The rear wall of a welded, powder-coated pedestal that holds a roller deck above a driverless vehicle's chassis.

- Datum: vehicle centre and floor. The wall's outer face is 290 mm behind the centre.
- It stands on the chassis at a height of 235 mm and ends level with the deck's seat at 457 mm.
- Side walls: inner faces 405 mm to each side.
- A hollow deck bearer is joined to the outer face between heights of 367 and 457 mm, over the full width. It is of 3 mm sheet and stands out 26 mm at its bottom and 105 mm at its top. The side walls close its ends and are welded to it.
- Load through the bearer: 2.6 kN downward, 53 mm outside the wall's outer face.
- A battery isolator must be worked from outside: 22 mm panel barrel, 38 mm deep from the outer face, with a 44 mm knob.
- Outside, the rear housing's top edge is 300 mm high. Inside, the battery reaches 265 mm behind the centre and 290 mm to each side. Its handles, 342 to 354 mm high, reach 252 mm behind the centre and 337 mm to each side.
- 20 a year.

This wall is mainly in compression, and the side walls take the moment of the overhanging bearer, so a flat 3 mm S235 plate does, 810 x 222 mm, laser cut and welded between the side walls.

Behind the deck bearer I cut two openings of 350 x 55 mm with 20 mm corners. Without them the bearer would be a closed box that powder could hardly enter. They leave 110 mm of plate across the width, and 2,600 N / (110 × 3) mm² is only 8 MPa. A 17.5 mm strip stays above them for the top edge.

The load acts 54.5 mm from the plate's middle, which makes 2,600 × 54.5 = 142 N m. Wall and bearer form a box of 5,900 mm² that passes this to the side walls as torsion, 71 N m to each: 71,000 / (2 × 5,900 × 3) is 2 MPa of shear. On the wall's side of the box that is 540 N, which the 149.5 mm of plate below an opening carries past it: 540 × 175 / (3 × 149.5² / 6) is 8 MPa in bending.

The isolator has little room. Its barrel is deeper than the space in front of the battery, so it must sit beyond the battery's end and its handle; I put it 355 mm from the centreline, which leaves 7 mm between barrel and handle. In height the 44 mm knob has to fit between the housing at 300 mm and the bearer at 367 mm. With the 22.3 mm hole at 335 mm, 13 mm stay free below the knob and 10 mm above it.

CAD program (CadQuery, mm):

```python
"""Pedestal back."""

import cadquery as cq

WALL = 3
BUTTON_HOLE = 22.3
BODY_TOP = 235
PEDESTAL_X, PEDESTAL_Y, DECK_Z = 290, 408, 457
ISOLATOR_Y = 355
ISOLATOR_Z = 335
PEDESTAL_HOLE, PEDESTAL_HOLES = (350, 55), [(-195, 412), (195, 412)]  # they open into the deck bearer


def across(x):
    """Sketch in y and z; the normal is +x."""
    return cq.Workplane("YZ", origin=(x, 0, 0))


face = PEDESTAL_X - WALL
plate = (
    across(face)
    .center(0, (BODY_TOP + DECK_Z) / 2)
    .rect(2 * (PEDESTAL_Y - WALL), DECK_Z - BODY_TOP)
    .extrude(WALL)
)
openings = (
    across(face)
    .pushPoints(PEDESTAL_HOLES)
    .rect(*PEDESTAL_HOLE)
    .extrude(WALL)
    .edges("|X")
    .fillet(20)
)
isolator = across(face).center(ISOLATOR_Y, ISOLATOR_Z).circle(BUTTON_HOLE / 2).extrude(WALL)

result = plate.cut(openings).cut(isolator)
```
